- The crew must read the hydraulic oil level without taking the cowl off. This piece closes the opening they look through; the cowl's other side has the same opening.
- Datum: the opening's centre, on the outer face of the cowl's 2 mm flank.
- Opening: 100 x 100 mm, corner radius 6.
- Four 5.5 mm holes for M5 screws lie at 57 mm each way from the centre.
- The oil gauge, 30 mm wide and 100 mm tall, stands 83 mm behind the outer face and 4 mm below centre.
- No load except knocks and cleaning. Rain, grit and sun.
- 300 a year.

It must be see-through, flat and cheap to replace after a knock. Tinted acrylic sheet, 3 mm thick, does that. A laser cuts outline and holes in one pass, and no mould is needed for 300 a year.

The pane lies on the outside of the flank and measures 132 x 132 mm, so it overlaps the opening by 16 mm on every side. Its top edge is then a 3 mm ledge that catches rain running down the flank, and as drawn nothing keeps that water from creeping in behind the pane. When the pane is fitted, a bead of neutral-cure silicone must close the joint along the top and both sides; the bottom stays open to drain. A broken pane lifts off outwards once its screws are out and the bead is cut.

The holes take the cowl's pattern at 57 mm. That leaves 9 mm from each hole's centre to the pane's edge. They are 5.5 mm for M5 screws, so the acrylic isn't forced sideways when it warms up. Corners are rounded to 8 mm, so they don't catch a sleeve or chip.

The part in CadQuery (millimetres):

```python
"""Window."""

import cadquery as cq

WINDOW_SCREW = 57

WINDOW_SPOTS = [(u, v) for u in (-WINDOW_SCREW, WINDOW_SCREW) for v in (-WINDOW_SCREW, WINDOW_SCREW)]

result = (
    cq.Workplane("XY")
    .rect(132, 132)
    .extrude(3)
    .edges("|Z")
    .fillet(8)
    .faces(">Z")
    .workplane(origin=(0, 0, 3))
    .pushPoints(WINDOW_SPOTS)
    .hole(5.5)
)
```
